A charcoal grill's lid lets smoke out through three 14.5 mm holes, evenly spaced at 18.5 mm radius round an M4 screw. This part covers or uncovers them.

- It turns on a flat enamelled seat, 64 mm across, that slopes at 35°. The lid falls away all round the seat.
- A spring washer and lock nut inside the lid draw it down and give the friction that holds its setting.
- One finger turns it with less than 15 N, and needs something to push on that stands clear of the hot lid.
- The nearest obstacle, the lid's handle, is over 85 mm from the screw.
- Steam, smoke and rain reach it constantly, and rubbing would wear off a coating.
- Yearly need: 50,000.

Since a coating would rub off, the disc is bare stainless, 0.6 mm thick. A progressive die makes it from strip, tab included, so there is nothing to join.

Three 14.5 mm holes repeat the seat's pattern. A 60° turn puts each seat hole midway between two disc holes. The centres are then 18.5 mm apart, which leaves 4 mm of solid metal between the edges.

The flat middle, 58 mm across, lies on the seat. Beyond it the sheet steps up 1.2 mm to a rim 68 mm across, which stiffens the thin disc and keeps its cut edge off the enamel.

The finger tab is 17 mm wide and bent up 25°. Its tip stands 7 mm above the seat and 49 mm from the screw, which gives the finger a long lever and clears the lid's handle. But the tab is bare steel, in one piece with the flat middle that lies on the hot lid, so in use it gets hot enough to burn a bare finger. The grill's instructions must say that the vent is turned with a heatproof glove on.

The part in OpenSCAD (millimetres):

```openscad
// Vent disc. Its dished middle lies on the lid's seat; the finger tab points to +x.

$fn = 96;
eps = 0.01;

M4_CLEAR = 4.5;

VENT_D = 68;
VENT_T = 0.6;
VENT_DISH_D = 58;
VENT_DISH_H = 1.2;

VENT_HOLE_D = 14.5;
VENT_HOLE_R = 18.5;
VENT_TURN = 60;

TAB_W = 17;
TAB_ROOT = 36;
TAB_L = 14;
TAB_ANGLE = 25;
TAB_BEND_R = 1;
TAB_CORNER_R = 1;

dish_r = VENT_DISH_D / 2;
rise = VENT_DISH_H;
underside = [[0, 0], [dish_r, 0], [dish_r + rise, rise], [VENT_D / 2, rise]];

bend_x = sin(TAB_ANGLE);
bend_z = 1 - cos(TAB_ANGLE);
outer_r = TAB_BEND_R + VENT_T;

// Lower edge of the tab's tip, and the step from there to its upper edge
tip = [
    TAB_ROOT + outer_r * bend_x + TAB_L * cos(TAB_ANGLE),
    rise + outer_r * bend_z + TAB_L * sin(TAB_ANGLE)
];
tip_step = VENT_T * [-sin(TAB_ANGLE), cos(TAB_ANGLE)];

// Arc of radius r that leaves the flat at height z and turns up to TAB_ANGLE
function bend(r, z, steps = 10) = [
    for (i = [0 : steps])
        let (a = TAB_ANGLE * i / steps)
        [TAB_ROOT + r * sin(a), z + r * (1 - cos(a))]
];

function reversed(pts) = [for (i = [len(pts) - 1 : -1 : 0]) pts[i]];

module disc() {
    rotate_extrude($fn = 192)
        polygon(concat(
            underside,
            [for (p = reversed(underside)) p + [0, VENT_T]]
        ));
}

module tab() {
    difference() {
        rotate([90, 0, 0])
            linear_extrude(TAB_W, center = true)
                polygon(concat(
                    [[TAB_ROOT - 4, rise]],
                    bend(outer_r, rise),
                    [tip, tip + tip_step],
                    reversed(bend(TAB_BEND_R, rise + VENT_T)),
                    [[TAB_ROOT - 4, rise + VENT_T]]
                ));

        // Round the two corners of the tip
        translate([tip[0], 0, tip[1]])
            rotate([0, -TAB_ANGLE, 0])
                for (side = [0, 1])
                    mirror([0, side, 0])
                        translate([-TAB_CORNER_R, TAB_W / 2 - TAB_CORNER_R, -eps])
                            linear_extrude(VENT_T + 2 * eps)
                                difference() {
                                    square(TAB_CORNER_R + eps);
                                    circle(TAB_CORNER_R);
                                }
    }
}

difference() {
    union() {
        disc();
        tab();
    }

    translate([0, 0, -eps])
        cylinder(h = rise + eps, d = M4_CLEAR);

    for (i = [0 : 2])
        rotate([0, 0, VENT_TURN + i * 120])
            translate([VENT_HOLE_R, 0, -eps])
                cylinder(h = rise + eps, d = VENT_HOLE_D);
}
```
